Enclose a power circuit on a 90.8 x 18 mm metal plate whose top is 3 mm above the heat sink. Origin on the sink, midway between its screws; x across, y along. Outline 93 x 20 mm at most; flame class V0; 100,000 a year.

- Substrate: 14.4 mm wide, y −31 to 21. Liquid gel is poured to z = 13.2 and must not leak.
- Metal bushings at y = ±40: barrel 9.2, flange 10.2 with its underside at z = 5.8. They take the screws' 5 kN; you take none.
- Terminals at y = −25, −5, 15: upright legs 10 x 1 at x = 6.5, ears 13 wide with tops at 12.95 as soldered. Hold 100 N of pull.
- Four tabs at x = ±3.3 and ±7: stems 3.2 x 0.8 at y = 28.9, shoulders at z = 9.3, prongs spread from z = 7 down. 50 N each way.
- Sleeved wires, 1.1 thick, at x = ±1.55 and ±4, z = 10.8.
- Lid: lower edge at z = 21.5, raised to 24 below y = −31.5 and, on the +x side, up to y = 25.2; four 4 mm snap arms at y = −15 and 5, barbs up to z = 14.8; a 1.4 mm barrier on the centre line.

Glass-filled PBT in a V0 grade is stiff enough for the pulls, and moulding forms every seat in one shot. The room opens upward and downward from z = 15, so the tool needs no slides.

A 0.5 mm lip stands on the plate; outside it a channel takes silicone, which also fills the 0.2 mm gap down the plate's sides. The rim stops 0.6 mm above the sink. Each foot has a 9.4 mm bore and a spot face 0.1 mm below the flange, so the plastic isn't squeezed. Gussets 1.45 mm thick at the foot and 1.14 to 1.18 mm at the top brace the feet.

Slotted blocks with undersides at z = 13 stop the terminals' ears after 0.05 mm. The slots open downward in a funnel, to find the legs. A 2.3 mm shelf carries the tabs, and a comb with 1 mm notches pinches the sleeves. Two ribs, 1.6 mm apart, guide the lid's barrier and lengthen the path between the gate tabs. Ramped catches at z = 15 take the snap arms.

The model, in CadQuery:

```python
"""Housing."""

from math import radians, tan
import cadquery as cq

LENGTH, WIDTH, HEIGHT = 93, 20, 30
MOUNT_PITCH = 80
MOUNTS = [(0, -MOUNT_PITCH / 2), (0, MOUNT_PITCH / 2)]
DRAFT, PLAY = 0.5, 0.1
MOULD_GAP, CUT_GAP = 0.2, 0.3  # round a terminal's leg; along a tab's stem and under the lid
LEAN = tan(radians(DRAFT))
BASE_L, BASE_W, BASE_T, BASE_R = 90.8, 18, 3, 1.5
RIM_Z = 0.6  # the plastic stays clear of the heat sink
CORNER_R, BODY_L = 2, 68
FOOT_Z, FOOT_BORE, BLEND_R = 6, 9.4, 0.6
SPOT_D, SPOT_DEPTH = 10.4, 0.3
GUSSET_T, GUSSET_Z, GUSSET_R = 1.5, 12.5, 0.4
SEAM_Z, LOW_SEAM_Z = 24, 21.5
LEFT_STEP_Y, RIGHT_STEP_Y = -31.7, 25  # where the seam steps down on each side
ROOM_L, ROOM_W = 65.2, 15.2
GLUE_LIP, GLUE_DEPTH, GLUE_GAP = 0.5, 0.5, 0.2  # channel for the silicone bead, and its way down the plate's edge
SEAT_L, SEAT_W = BASE_L + 2 * GLUE_GAP, BASE_W + 2 * GLUE_GAP
CATCH_Z, CATCH_L, CATCH_H, CATCH_OUT = 15, 4.8, 2, 0.6
WAIST_L, WAIST_W = (size - 2 * (CATCH_Z - BASE_T) * LEAN for size in (ROOM_L, ROOM_W))
ANCHOR_X, ANCHOR_Z, ANCHOR_TOP_Z, FUNNEL = 4.8, 13, 18, 0.5  # a slotted block holds each power terminal
SHELF_Y, SHELF_LOW_Z, SHELF_Z = 22.2, 7, 9.3  # carries the tabs
NICHE_W, NICHE_Y = 16.2, 32.7  # the room above the shelf
COMB_T, COMB_Z, NOTCH_W = 1.2, 12, 1  # the notches pinch the soft sleeves
GUIDE_T, GUIDE_Y = 1.2, 27.4
TERMINAL_PITCH, FIRST_TERMINAL_Y = 20, -25
TERMINAL_YS = [FIRST_TERMINAL_Y + i * TERMINAL_PITCH for i in range(3)]
TERMINAL_W = 10
TERMINAL_T = 1
LEG_X = 6.5
EAR_SPAN = 13
TAB_T = 0.8
INNER_TAB_X, OUTER_TAB_X, TAB_Y = 3.3, 7, 30
TAB_XS = [OUTER_TAB_X, INNER_TAB_X, -INNER_TAB_X, -OUTER_TAB_X]  # cathode 1, gate 1, gate 2, cathode 2
STEM_W, STEM_OFF = 3.2, -1.1
GROOVE_YS = [y + TERMINAL_PITCH / 2 for y in TERMINAL_YS[:2]]
BARRIER_T = 1.4
HOOK_YS = GROOVE_YS
GATE_OFF = 3.5
CHIP_X = 1.4
SIDES = (1, -1)  # the side, in x, of each thyristor's gate and tabs
LEAD_R = 0.55
RUN_Z = 10.8
GATE_LANE, RETURN_LANE = GATE_OFF - CHIP_X - LEAD_R, 4
FROM_EDGE = (True, False, False)


def rounded(width, length, radius, z=0):
    """A rectangle with round corners, ready to extrude from height z"""
    return (
        cq.Workplane("XY", origin=(0, 0, z))
        .sketch().rect(width, length).vertices().fillet(radius).finalize()
    )


def flared(width, length, height, centre):
    """A block that widens upward by the draft; its size and centre are those of its bottom"""
    x, y, z = centre
    spread = 2 * height * LEAN
    return (
        cq.Workplane("YX", origin=(x, y, z + height))
        .rect(length + spread, width + spread)
        .extrude(height, taper=DRAFT)
    )


def anchor():
    """Bears on a terminal's ears against a pull, and holds its leg while the top is folded"""
    slot_t, slot_w = TERMINAL_T + 2 * MOULD_GAP, TERMINAL_W + 2 * MOULD_GAP
    upper, lower = (
        cq.Workplane("XY", origin=((ANCHOR_X + NICHE_W / 2) / 2, 0, CATCH_Z))
        .rect(NICHE_W / 2 - ANCHOR_X, EAR_SPAN)
        .extrude(height, taper=DRAFT)
        for height in (ANCHOR_TOP_Z - CATCH_Z, CATCH_Z - ANCHOR_Z)
    )
    slot = flared(slot_t, slot_w, ANCHOR_TOP_Z - CATCH_Z, (LEG_X, 0, CATCH_Z))
    funnel = (
        cq.Workplane("XZ")
        .polyline([(LEG_X - slot_t / 2 - FUNNEL, ANCHOR_Z), (LEG_X + slot_t / 2 + FUNNEL, ANCHOR_Z),
                   (LEG_X + slot_t / 2, CATCH_Z), (LEG_X - slot_t / 2, CATCH_Z)])
        .close()
        .extrude(slot_w / 2, both=True)
    )
    return upper.union(lower.mirror("XY", (0, 0, CATCH_Z))).cut(slot).cut(funnel)


# the room for a mounting screw, between two gussets
bay_y = BODY_L / 2 + (LOW_SEAM_Z - FOOT_Z) * LEAN
bay = (
    flared(WIDTH - 2 * GUSSET_T, WIDTH, SEAM_Z, (0, bay_y + WIDTH / 2, FOOT_Z))
    .edges().fillet(BLEND_R)
)

# gusset slopes and the stepped seam
profile = (
    cq.Workplane("YZ")
    .polyline([(-LENGTH / 2, 0), (LENGTH / 2, 0), (LENGTH / 2, GUSSET_Z), (BODY_L / 2, LOW_SEAM_Z),
               (RIGHT_STEP_Y, LOW_SEAM_Z), (RIGHT_STEP_Y, SEAM_Z), (-BODY_L / 2, SEAM_Z),
               (-LENGTH / 2, GUSSET_Z)])
    .close()
    .extrude(WIDTH, both=True)
)
housing = (
    rounded(WIDTH, LENGTH, CORNER_R, RIM_Z)
    .extrude(SEAM_Z - RIM_Z, taper=DRAFT)
    .intersect(profile)
    .edges()
    .filter(lambda e: e.Center().z > GUSSET_Z and abs(e.Center().y) > BODY_L / 2 + CORNER_R)
    .fillet(GUSSET_R)
)
step = (
    cq.Workplane("XY", origin=(-WIDTH, LEFT_STEP_Y, LOW_SEAM_Z))
    .box(WIDTH, LENGTH, HEIGHT, centered=False)
)
housing = housing.cut(step).cut(bay).cut(bay.rotate((0, 0, 0), (0, 0, 1), 180))

# seat of the baseplate
housing = housing.cut(rounded(SEAT_W, SEAT_L, BASE_R).extrude(BASE_T))

# glue channel; its lip stands on the plate and sets the bond line
lip = rounded(
    ROOM_W + 2 * GLUE_LIP, ROOM_L + 2 * GLUE_LIP, BLEND_R + GLUE_LIP, BASE_T
).extrude(GLUE_DEPTH)
channel = (
    rounded(SEAT_W, ROOM_L + SEAT_W - ROOM_W, BASE_R, BASE_T)
    .extrude(GLUE_DEPTH)
    .cut(lip)
)
housing = housing.cut(channel)

# the room opens both ways from its waist
flare = CATCH_Z * LEAN
room = (
    rounded(WAIST_W + 2 * flare, WAIST_L + 2 * flare, BLEND_R + flare)
    .extrude(CATCH_Z, taper=DRAFT)
)
housing = housing.cut(room.union(room.mirror("XY", (0, 0, CATCH_Z))))

for y in TERMINAL_YS:
    housing = housing.union(anchor().translate((0, y, 0)))

# niche for the tabs
niche_l = NICHE_Y - SHELF_Y - CUT_GAP
housing = housing.cut(flared(NICHE_W, niche_l, SEAM_Z, (0, NICHE_Y - niche_l / 2, SHELF_Z)))

# shelf with a slot for each tab
slots = (
    cq.Workplane("XY", origin=(0, 0, SHELF_LOW_Z))
    .pushPoints([(x, TAB_Y + STEM_OFF) for x in TAB_XS])
    .rect(TAB_T + 2 * PLAY, STEM_W + CUT_GAP)
    .extrude(SHELF_Z - SHELF_LOW_Z)
)
shelf = (
    cq.Workplane("XY", origin=(0, SHELF_Y, SHELF_LOW_Z))
    .box(NICHE_W, NICHE_Y - SHELF_Y, SHELF_Z - SHELF_LOW_Z, centered=FROM_EDGE)
    .cut(slots)
)
housing = housing.union(shelf)

# comb with a notch for each lead
notches = (
    cq.Workplane("XY", origin=(0, SHELF_Y, RUN_Z - NOTCH_W / 2))
    .pushPoints([(side * x, 0) for side in SIDES for x in (GATE_LANE, RETURN_LANE)])
    .box(NOTCH_W, COMB_T, COMB_Z, centered=FROM_EDGE)
)
comb = (
    cq.Workplane("XY", origin=(0, SHELF_Y, SHELF_Z))
    .box(NICHE_W + 2 * PLAY, COMB_T, COMB_Z - SHELF_Z, centered=FROM_EDGE)
    .cut(notches)
)
housing = housing.union(comb)

# ribs part the two gate tabs and guide the lid's barrier
guide_l = NICHE_Y + CUT_GAP - GUIDE_Y
for side in SIDES:
    rib = (
        cq.Workplane("XY", origin=(side * (BARRIER_T / 2 + PLAY + GUIDE_T / 2), GUIDE_Y + guide_l / 2, SHELF_Z))
        .rect(GUIDE_T, guide_l)
        .extrude(LOW_SEAM_Z - CUT_GAP - SHELF_Z, taper=DRAFT)
    )
    housing = housing.union(rib)

# ramped catches for the lid
for y in HOOK_YS:
    hook = (
        cq.Workplane("XZ", origin=(0, y, 0))
        .polyline([(WAIST_W / 2 - CATCH_OUT, CATCH_Z), (ROOM_W / 2, CATCH_Z), (ROOM_W / 2, CATCH_Z + CATCH_H),
                   (WAIST_W / 2 - CATCH_OUT, CATCH_Z + CATCH_H / 3)])
        .close()
        .extrude(CATCH_L / 2, both=True)
    )
    housing = housing.union(hook).union(hook.mirror("YZ"))

housing = (
    housing.copyWorkplane(cq.Workplane("XY", origin=(0, 0, FOOT_Z)))
    .pushPoints(MOUNTS)
    .cboreHole(FOOT_BORE, SPOT_D, SPOT_DEPTH)
)

result = housing
```
